Until its cable arrives, a flameproof cable gland must stay shut. Please design the loose piece that closes it; the installer throws it away later.

It lies on the floor of a round recess, 20.3 mm across and 2.5 mm deep, with a 14.3 mm hole through the middle. The hole's edge is rounded 0.5 mm. The end of a rubber seal, 20 mm outside with a 14 mm bore, enters the same recess and presses on the piece, so leave it at least 1 mm of depth.

With the gland tightened, the rubber presses with an estimated 3 MPa. An explosion in the enclosure gives 15 bar. The piece must not cut the rubber. Quantity: 10,000 a year.

A flat disc of 20 mm drops into the recess with 0.15 mm a side and covers the seal's whole end. The floor supports it outside 15.3 mm diameter, so the middle must span the hole.

The rubber's 3 MPa is the steady load, twice the explosion pressure. At 1.2 mm thick the bending stress is 1.24 × 3 × 7.65² / 1.2² = 151 MPa. Stainless steel 304 yields at about 205 MPa; a 1.0 mm sheet would reach 218 MPa. If an explosion adds its full 15 bar to the rubber's pressure, the disc could stay slightly bent; that is to be tested. Common plastics would fail at this thickness. The disc leaves 1.3 mm of recess for the seal.

It is blanked from strip, then tumbled so that no burr meets the rubber.

The part in CadQuery (millimetres):

```python
"""Blanking disc."""

import cadquery as cq

SEAL_D = 20
DISC_T = 1.2  # stainless sheet; holds 15 bar once the gland is tightened

# shuts the gland until a cable is fitted
disc = cq.Workplane("XY").circle(SEAL_D / 2).extrude(DISC_T)

result = disc
```
